Job: the fixed part of a small outrunner motor that drives a drone's propeller. It carries the stator and the shaft's bearings. Heights are from its mounting face, on the motor axis, in mm.

- Below: an arm with a pad 28.5 across. Four M3 screws come up 4 mm past the mounting face, one pair 19 apart, one pair 16 apart and square to it. The leads leave at 45° to both pairs.
- Two bearings, 3 × 8 × 3, at heights 2.2 to 5.2 and 10 to 13.
- Stator: bore 10.04, core from 7.2 to 12.2. Its coils hang down to 5.4, and start 6.6 from the axis.
- Three leads, 1.7 thick, come out from under the coils.
- A rotor ring, 27.9 across, spins above height 6.3.

The propeller pulls the lower bearing upward with 10 N, and the stator reacts 0.1 N·m. The motor is air-cooled and works in dust and grass. Make 2,000 a year.

Both bearing seats and the stator's tube must share one axis, so this is a turned part in 6061-T6 with the windows and threads milled afterwards, then anodised.

The tube is 10 mm across for the stator and steps out to 11.4 mm below it; that step sets the core's height. The bearings enter from opposite ends into 7.988 mm seats, a light press. Between them a 7 mm bore leaves two shoulders, and the lower shoulder takes the 10 N pull.

The floor is 3 mm thick and threaded right through, so the screw ends stop 1.4 mm below the coils. Six windows of 38° leave six feet under a thin rim and let air in. The window for the leads is cut deeper, to 9.5 mm from the axis, and so is the one opposite. The rim ends at 6 mm, 0.3 mm under the spinning ring. Window corners have a 1.1 mm radius for the cutter.

The model, in build123d:

```python
"""Motor base."""

import math
from build123d import *

MOTOR_HOLES = [(9.5, 45), (8, 135), (9.5, 225), (8, 315)]  # radius, angle from the arm: the 16 x 19 M3 motor pattern
MOTOR_D = 27.9
BASE_H, BASE_FLOOR, BASE_FOOT_D, BASE_BEVEL, BASE_RIM = 6, 3, 24.4, 1, 1.05
FEET, WINDOW_ANGLE, BASE_WINDOW_H, BASE_WINDOW_R, LEAD_WINDOW_R, MILL_R = 6, 38, 4.6, 11.8, 9.5, 1.1
TUBE_D, TUBE_STEP_D, TUBE_TOP, TUBE_BORE = 10, 11.4, 13, 7
BEARING_OD = 8
BEARING_W = 3
LOW_BEARING_Z, BEARING_SEAT_D = 2.2, BEARING_OD - 0.012  # N7
STATOR_Z = 7.2
LEAD_IN = 0.3


def polar(radius, angle):
    return radius * math.cos(math.radians(angle)), radius * math.sin(math.radians(angle))


def turned(*points):
    """The half section (radius, height) of a round piece."""
    with BuildSketch(Plane.XZ) as half:
        Polygon(*points, align=None)
    return half.sketch


def notch(inner, angle):
    """A sector that is milled in from a motor's rim, about +x."""
    with BuildSketch() as shape:
        with BuildLine():
            CenterArc((0, 0), inner, -angle / 2, angle)
            Polyline(polar(inner, angle / 2), polar(MOTOR_D, angle / 2), polar(MOTOR_D, -angle / 2), polar(inner, -angle / 2))
        make_face()
        fillet(shape.vertices().sort_by(Axis.X)[:2], MILL_R)
    return shape.sketch


r = MOTOR_D / 2
with BuildPart() as base:
    revolve(turned((0, 0), (BASE_FOOT_D / 2, 0), (r, BASE_BEVEL), (r, BASE_H), (r - BASE_RIM, BASE_H), (r - BASE_RIM, BASE_FLOOR),
                   (TUBE_STEP_D / 2, BASE_FLOOR), (TUBE_STEP_D / 2, STATOR_Z), (TUBE_D / 2, STATOR_Z), (TUBE_D / 2, TUBE_TOP - LEAD_IN),
                   (TUBE_D / 2 - LEAD_IN, TUBE_TOP), (0, TUBE_TOP)), Axis.Z)
    seat, low, high = BEARING_SEAT_D / 2, LOW_BEARING_Z + BEARING_W, TUBE_TOP - BEARING_W
    revolve(turned((0, 0), (seat + LEAD_IN, 0), (seat, LEAD_IN), (seat, low), (TUBE_BORE / 2, low), (TUBE_BORE / 2, high), (seat, high),
                   (seat, TUBE_TOP - LEAD_IN), (seat + LEAD_IN, TUBE_TOP), (0, TUBE_TOP)), Axis.Z, mode=Mode.SUBTRACT)
    with BuildSketch():
        with PolarLocations(0, FEET):
            add(notch(BASE_WINDOW_R, WINDOW_ANGLE))
        with PolarLocations(0, 2):
            add(notch(LEAD_WINDOW_R, WINDOW_ANGLE))
    extrude(amount=BASE_WINDOW_H, mode=Mode.SUBTRACT)
    with Locations(*[(*polar(*hole), BASE_FLOOR) for hole in MOTOR_HOLES]):
        Hole(1.5, BASE_FLOOR)  # M3

result = base.part
```
